Levelling feet with M12 studs carry both the colony picker and its table, and the sheet they pass through is too thin to hold a thread. I want one threaded piece for all eight places, 480 a year.

Each place has a 13.5 mm clearance hole.
- Table, four places: the piece sits on top of a 6 mm plate. The stud reaches 20 mm above that plate.
- Instrument, four places: the piece sits under a 3 mm floor, 55 mm above the table top. The foot's base takes the lowest 13 mm and a lock nut 10.8 mm, so 31 mm is left for the piece and for adjustment.

On the piece's side of the plate, nothing else comes within 30 mm of the stud's axis. In the worst case the machine rocks on two feet and one foot carries 1,600 N. The feet are set at installation and then locked. Floors get wet when they are mopped.

A 3 mm floor would hold only 3 / 1.75 = 1.7 turns of an M12 thread, so the thread needs its own length. This boss is turned from 32 mm bar of mild steel S235, which welds well to the plates, then tapped through and coated after welding.

It is 25 mm long. Under the instrument that leaves 6 mm of the 31 for levelling; a longer boss would use this up. In the table the stud engages 20 mm, or 11 turns. Taking half the thread's cylinder as metal, the shear is 1,600 / (pi x 12 x 20 / 2) = 4 MPa. The length therefore serves to keep the stud upright more than to carry the load.

The diameter is 31 mm. Around the 13.5 mm hole this leaves a seat nearly 9 mm wide, and a weld can run around the outside, well away from the thread. A 0.5 mm chamfer breaks the outer edge at the free end.

The model, in build123d:

```python
"""Foot boss."""

from build123d import *

Z = (0, 0, 1)
O, CUT = (0, 0, 0), Mode.SUBTRACT
BOSS_H = 25


def aim(at, way):
    return Plane(at, z_dir=way).location


def pegs(points, way, d, length, mode=Mode.ADD):
    with Locations(*[aim(p, way) for p in points]):
        Cylinder(d / 2, length, align=(Align.CENTER, Align.CENTER, Align.MIN), mode=mode)


def holes(points, way, d, depth):
    pegs(points, way, d, depth, CUT)


d = 31
length = BOSS_H
tap = 12

with BuildPart() as part:
    pegs([O], Z, d, length)
    chamfer(part.edges().filter_by(GeomType.CIRCLE).sort_by(Axis.Z)[-1], 0.5)
    holes([O], Z, tap, length)

result = part.part
```
